- Turns the pull of a rod in a robot finger into the pull of a link that bends the middle joint.
- Datum: the pivot axis; y to the back of the finger, z to its tip (mm).
- Pivot: a hardened 3 mm shaft, between lugs 4.7 apart.
- Link: joined at y 5.5, z 8. It is 1.9 thick, has an eye of 2.8 radius, and turns on a 2.5 pin.
- Rod: joined at y 15, z 7.5 through a universal joint 4 wide, which turns on a 2.5 pin. The room there is 7.5 wide.
- Loads: rod 168 N in a straight finger, 270 N with the knuckle bent; link 390 N. In a fist, rod 167 N and link up to 258 N, about 77° apart.
- Rocks through less than a turn; greased; dry lab.
- 100 a year.

Three parallel holes and two slots suit a plate milled from 6061-T6. Aluminium would wear on the steel shaft, so the pivot hole is 4 mm and takes a bonded bronze bush. In a straight finger the two pulls nearly oppose each other, and it bears (390 - 168) / (3 × 4.5) = 16 MPa. In a fist they add up to √(167² + 258² + 2 × 167 × 258 × cos 77°) = 337 N, and it bears 337 / (3 × 4.5) = 25 MPa, which greased bronze carries on a hardened shaft.

The body is 4.5 mm wide, which fits between the lugs with 0.1 mm on each side. Toward the rod it widens to 7 mm, because the universal joint needs a 4.1 mm slot and the prongs beside it should keep some thickness; they have 1.45 mm each.

The link runs in a 2 mm slot between prongs of 1.25 mm. Its pin bears 390 / (2.5 × 2 × 1.25) = 62 MPa there. Both pins are pressed into the crank, in 2.48 mm holes, so neither turns in the aluminium.

Each slot is a round cut of 7 mm radius, which a slitting cutter leaves in one pass.

The model, in build123d:

```python
"""Bell crank."""

import functools
import math
from build123d import *

STOUT_PIN = 2.5
ROD_SHAFT = 3
TIGHT = -0.02
STOUT_TIGHT = STOUT_PIN + TIGHT
BUSHED = 1  # the seat of a bronze bush is this much wider than its pin
PLAY = 0.05  # end float on each side of a link
HALF = 12
FRONT = -12.7
BACK = 19
WIDE = 4.5
FORK = 2
CRANK_ROD, CRANK_LINK, CRANK_EYE, CRANK_HUB = (15, 7.5), (5.5, 8), 2.45, 2.8  # from the crank's pivot
CRANK_FORK = 7
CRANK_STEP = 7.8
CRANK_SAWS, CRANK_SAW_D = ((2.4, 10.6), (16, 3.6)), 14  # the slots for the link and for the universal joint
CROSS_W = 4
ADD, CUT = Mode.ADD, Mode.SUBTRACT
LOW = (Align.CENTER, Align.CENTER, Align.MIN)
X = Vector(1, 0, 0)


def plus(a, b):
    return (a[0] + b[0], a[1] + b[1])


def turned(p, degrees):
    c, s = math.cos(math.radians(degrees)), math.sin(math.radians(degrees))
    return (p[0] * c - p[1] * s, p[0] * s + p[1] * c)


def bearing_of(a, b):
    return math.degrees(math.atan2(b[1] - a[1], b[0] - a[0]))


def outline(*points, mode=ADD):
    area = sum(a[0] * b[1] - a[1] * b[0] for a, b in zip(points, points[1:] + points[:1]))
    Polygon(*(points if area > 0 else points[::-1]), align=None, mode=mode)


def disc(at, r, mode=ADD):
    with Locations(at):
        Circle(r, mode=mode)


def tangent(a, b, ra, rb, side):
    way = bearing_of(a, b) + side * math.degrees(math.acos((ra - rb) / math.dist(a, b)))
    return plus(a, turned((ra, 0), way)), plus(b, turned((rb, 0), way))


def bar(a, b, ra, rb):
    """Two eyes and the web between their tangents."""
    outline(*tangent(a, b, ra, rb, -1), *tangent(a, b, ra, rb, 1)[::-1])
    disc(a, ra)
    disc(b, rb)


def blend(sketch, radius):
    """Rounds the inside corners of a sketch's outline."""
    face = sketch.sketch_local.face()
    probes = [Vector(*turned((0.1, 0), 7 + 15 * k)) for k in range(24)]
    fillet([v for v in face.outer_wire().vertices() if sum(face.is_inside(Vector(v) + p) for p in probes) > 13], radius)


def brick(xs, ys, zs, mode=ADD):
    with Locations((min(xs), min(ys), min(zs))):
        Box(*(abs(b - a) for a, b in (xs, ys, zs)), align=Align.MIN, mode=mode)


def peg(at, along, d, length, mode=ADD):
    with Locations(Plane(at, z_dir=along)):
        Cylinder(d / 2, length, align=LOW, mode=mode)


def bore(at, along, d, length):
    peg(at, along, d, length, CUT)


def pin_hole(at, d):
    bore((-HALF, *at), X, d, 2 * HALF)


@functools.cache
def make_bell_crank():
    with BuildPart() as crank:
        with BuildSketch(Plane.YZ) as side:
            bar((0, 0), CRANK_LINK, CRANK_HUB, CRANK_EYE)
            bar(CRANK_LINK, CRANK_ROD, CRANK_EYE, CRANK_EYE)
            blend(side, 5)
        extrude(amount=CRANK_FORK / 2, both=True)
        for s in (-1, 1):
            brick((s * WIDE / 2, s * CRANK_FORK), (FRONT, CRANK_STEP), (FRONT, BACK), CUT)
        for at, width in zip(CRANK_SAWS, (FORK, CROSS_W + 2 * PLAY)):
            bore((-width / 2, *at), X, CRANK_SAW_D, width)
        pin_hole((0, 0), ROD_SHAFT + BUSHED)
        pin_hole(CRANK_LINK, STOUT_TIGHT)
        pin_hole(CRANK_ROD, STOUT_TIGHT)
    return crank.part


result = make_bell_crank()
```
